A display figure talks by dropping its chin. This part is the visible chin and lower lip. Datum: the cross axle about which it swings, in the head's middle.

- Swing: 12° downward from shut.
- The face around it has an opening 52 mm wide. When shut, chin and face must read as one surface, about 62 ahead of the axle, with the chin's lower edge 52 below it.
- Carrier: a metal flange whose front face is 28 ahead. Two 2.9 mm tapping screws enter from behind, 22 below the axle, at 1 and 15 to the figure's left, and reach 14.5 into this part.
- A row of lower teeth is glued on top.
- A finger under the chin may push with 20 N.
- It should be light, since a small spring shuts it. Painted; 12 a year.

The chin must continue the face, so I cut it from the same carved surface and take only the 50 mm strip between the slits. That leaves 1 mm at each side, enough for paint and free movement.

It is pine, carved on the router from its flat back. At roughly 67 cm³ it weighs some 34 g, so a light spring can close it. The back is flat at 28 mm ahead of the axle and sits directly on the carrier. At the screws, some 30 mm of wood lies in front of it, so the two 15 mm pilot holes stay well inside.

The upper edge is an arc, 10 mm below the axle in the middle and 6 mm higher at the sides. It forms the smile and seats the teeth. Its two corners are rounded to 2 mm. The lower lip and the chin's cleft are carved in the front.

The part in build123d (millimetres):

```python
"""Jaw, where it sits in the figure: x runs to the figure's left, y to its back, z up. The axle lies along x at y = -30, z = 1206."""

from bisect import bisect
from functools import cache
from itertools import accumulate
from math import copysign, cos, dist, hypot, pi, sin
from typing import NamedTuple
from build123d import *

FRONT = (0, -1, 0)
CHIN_Z = 1154
HEAD = [(CHIN_Z, 42.5, 76, 42.5, 2), (1159, 44.2, 85, 43, 2), (1168, 47.5, 92, 43.5, 2.05), (1182, 53, 92, 46, 2.3), (1200, 59, 93, 51, 2.7), (1220, 63, 93, 55, 3.2),
        (1240, 64, 90, 56, 3.5), (1262, 64, 88, 54, 3.2), (1290, 65, 91, 50, 2.9), (1326, 63, 88, 42, 2.6)]
EYE_X = 28
EYE_Z = 1265
JAW_W = 50
JAW_BACK = 58
SMILE = 6
LIP_Z = 1196
FACE_SWELLS = [((0, 1238), 17, 16, 13), ((0, 1252), 14, 30, 9), ((12, 1234), 10, 10, 6.5), ((39, 1235), 24, 22, 8), ((27, 1271), 23, 17, -4.5), ((EYE_X, EYE_Z), 18, 14, 4.5),
               ((8, 1167), 18, 13, 2.5), ((0, 1179), 24, 7, -2), ((0, 1163), 5, 11, -2)]
FACE_LINES = [([(7, 1284), (24, 1293), (40, 1290), (54, 1278)], 5, 2.6), ([(12, 1265), (28, 1276), (44, 1264)], 3.6, 1.8), ([(12, 1262), (28, 1255), (44, 1261)], 3.4, 1.6),
              ([(14, 1255), (29, 1250), (46, 1256)], 3.2, -1), ([(42, 1263), (49, 1265), (57, 1269)], 2.8, -1.2), ([(42, 1259), (49, 1258), (57, 1256)], 2.8, -1.2),
              ([(17, 1240), (28, 1225), (35, 1204)], 6, -2.2)]
LIPS = [([(-30, 1219), (0, 1214), (30, 1219)], 6, 3.5), ([(-30, 1203), (-15, 1193), (0, 1190), (15, 1193), (30, 1203)], 9, 6)]
JAW_SCREWS = (1, 15)
JAW_SCREW_Z = 1184


def fair(rows, at):
    """The row at that first value, on curves that pass through all rows and never overshoot them."""
    k = min(max(bisect([row[0] for row in rows], at) - 1, 0), len(rows) - 2)

    def rate(i):
        i = min(max(i, 0), len(rows) - 2)
        return [(v - u) / (rows[i + 1][0] - rows[i][0]) for u, v in zip(rows[i], rows[i + 1])]

    slopes = [[2 * p * q / (p + q) if p * q > 0 else 0 for p, q in zip(rate(i - 1), rate(i))] for i in (k, k + 1)]
    h = rows[k + 1][0] - rows[k][0]
    t = (at - rows[k][0]) / h
    return [(1 + 2 * t) * (1 - t) ** 2 * a + t * (1 - t) ** 2 * h * p + t * t * (3 - 2 * t) * b + t * t * (t - 1) * h * q for a, b, p, q in zip(rows[k], rows[k + 1], *slopes)]


def stations(rows, step, start=None, end=None):
    """Faired rows at even steps along the outline."""
    start, end = rows[0][0] if start is None else start, rows[-1][0] if end is None else end
    fine = [fair(rows, start + (end - start) * k / 400) for k in range(401)]
    run = [0, *accumulate(hypot(b[0] - a[0], max(abs(v - u) for u, v in zip(a[1:], b[1:]))) for a, b in zip(fine, fine[1:]))]
    count, places = round(run[-1] / step), [(s, row[0]) for s, row in zip(run, fine)]
    return [fair(rows, fair(places, run[-1] * k / count)[1]) for k in range(count + 1)]


def arch(a, b, height, fullness, crest=0.5):
    """A section from the edge a over the crest to the edge b. Fullness 2 is an ellipse, 4 nearly square."""
    points = []
    for k in range(161):
        across = copysign(abs(cos(pi * k / 160)) ** (2 / fullness), k - 80)
        s = crest + across * (crest if across < 0 else 1 - crest)
        points.append((a[0] + (b[0] - a[0]) * s, a[1] + (b[1] - a[1]) * s, height * sin(pi * (k % 160) / 160) ** (2 / fullness)))
    return points


def bell(t):
    return cos(pi * t / 2) ** 2 if abs(t) < 1 else 0


def swell(centre, half_width, half_height, rise):
    """An oval boss or hollow."""
    return lambda u, v: rise * bell(hypot((u - centre[0]) / half_width, (v - centre[1]) / half_height))


def stroke(through, half_width, rise):
    """A ridge or a gouge cut along a curve, running out at both ends."""
    curve = Edge.make_spline([Vector(p) for p in through])
    line = [tuple(curve @ (k / 16))[:2] for k in range(17)]
    (u0, u1), (v0, v1) = [(min(c) - half_width, max(c) + half_width) for c in zip(*line)]

    def height(u, v):
        if not (u0 < u < u1 and v0 < v < v1):
            return 0
        feet = []
        for k, (a, b) in enumerate(zip(line, line[1:])):
            t = min(max(((u - a[0]) * (b[0] - a[0]) + (v - a[1]) * (b[1] - a[1])) / dist(a, b) ** 2, 0), 1)
            feet.append((hypot(u - a[0] - t * (b[0] - a[0]), v - a[1] - t * (b[1] - a[1])), (k + t) / 8 - 1))
        away, along = min(feet)
        return rise * bell(away / half_width) * bell(along ** 3)

    return height


def strokes(lines):
    return [stroke(*line) for line in lines]


def paired(cuts):
    """The same cuts on both sides of the middle."""
    return [*cuts, *(lambda u, v, cut=cut: cut(-u, v) for cut in cuts)]


def carving(sections, spots, relief=(), at=Plane.XY, side=1, all_round=False):
    """A loft through sections that stand on a plane. The relief raises its top, or with all_round its flanks too."""
    wires = []
    for fine in sections:
        run = [0, *accumulate(dist(a, b) for a, b in zip(fine, fine[1:]))]
        middle, top, points = (Vector(fine[0]) + Vector(fine[-1])) / 2, max(p[2] for p in fine), []
        for k in range(spots + 1):
            i = min(bisect(run, run[-1] * k / spots), len(run) - 1)
            t = (run[-1] * k / spots - run[i - 1]) / (run[i] - run[i - 1])
            u, v, h = (a + (b - a) * t for a, b in zip(fine[i - 1], fine[i]))
            rise, h = sum(cut(u, v) for cut in relief), h * (0 < k < spots)
            if all_round:
                u, v, h = Vector(u, v, h) + (Vector(u, v, h) - middle).normalized() * rise
            else:
                h += rise * (1 - bell(2 * h / top))
            points.append(at.from_local_coords((u, v, side * h)))
        wires.append(Wire([Edge.make_spline(points, parameters=list(range(spots + 1))), Edge.make_line(points[-1], points[0])]))
    return Solid.make_loft(wires)


class Bore(NamedTuple):
    """A drilled hole: tap is the length of its thread, sink the diameter of its countersink."""
    at: tuple
    along: tuple
    d: float
    depth: float
    tap: float = 0
    sink: float = 0
    ream: bool = False
    flat: bool = False


PITCH = {2: 0.4, 3: 0.5, 4: 0.7, 5: 0.8, 6: 1.0}


def drill(bores):
    """Drills the part that is being built."""
    tools = []
    for bore in bores:
        r = bore.d / 2
        core = r - PITCH[bore.d] / 2 if 0 < bore.tap < bore.depth else r
        mouth = [(bore.sink / 2, 0), (r, bore.sink / 2 - r)] if bore.sink else [(r, 0)]
        step = [(r, bore.tap), (core, bore.tap)] if core < r else []
        profile = [(0, 0), *mouth, *step, (core, bore.depth), (0, bore.depth + 0.6 * core * (not bore.flat))]
        bit = Solid.revolve(Face(Wire.make_polygon([(x, 0, z) for x, z in profile])), 360, Axis.Z)
        tools.append(Plane(bore.at, z_dir=bore.along) * bit)
    add(tools, mode=Mode.SUBTRACT)


@cache
def face_form():
    middle = [swell(*s) for s in FACE_SWELLS if s[0][0] == 0] + strokes(LIPS)
    sides = paired([swell(*s) for s in FACE_SWELLS if s[0][0]] + strokes(FACE_LINES))
    return carving([arch((-half, z), (half, z), depth, fullness) for z, half, depth, _, fullness in stations(HEAD, 1.9)], 110, middle + sides, Plane.XZ)


JAW_HOLES = [Bore((x, -JAW_BACK, JAW_SCREW_Z), FRONT, 2, 15) for x in JAW_SCREWS]


def smile(z, half_width, radius):
    """The outline of all that lies under a lip's edge."""
    with BuildSketch(Plane.XZ, mode=Mode.PRIVATE) as outline:
        with BuildLine():
            ThreePointArc((-half_width, z + SMILE), (0, z), (half_width, z + SMILE))
            Polyline((half_width, z + SMILE), (half_width, CHIN_Z - 20), (-half_width, CHIN_Z - 20), (-half_width, z + SMILE))
        make_face()
        fillet(outline.vertices().group_by(Axis.Y)[-1], radius)
    return outline.sketch


with BuildPart() as jaw:
    add(face_form())
    extrude(Pos(0, -JAW_BACK, 0) * smile(LIP_Z, JAW_W / 2, 2), amount=60, dir=FRONT, mode=Mode.INTERSECT)
    drill(JAW_HOLES)

result = jaw.part
```
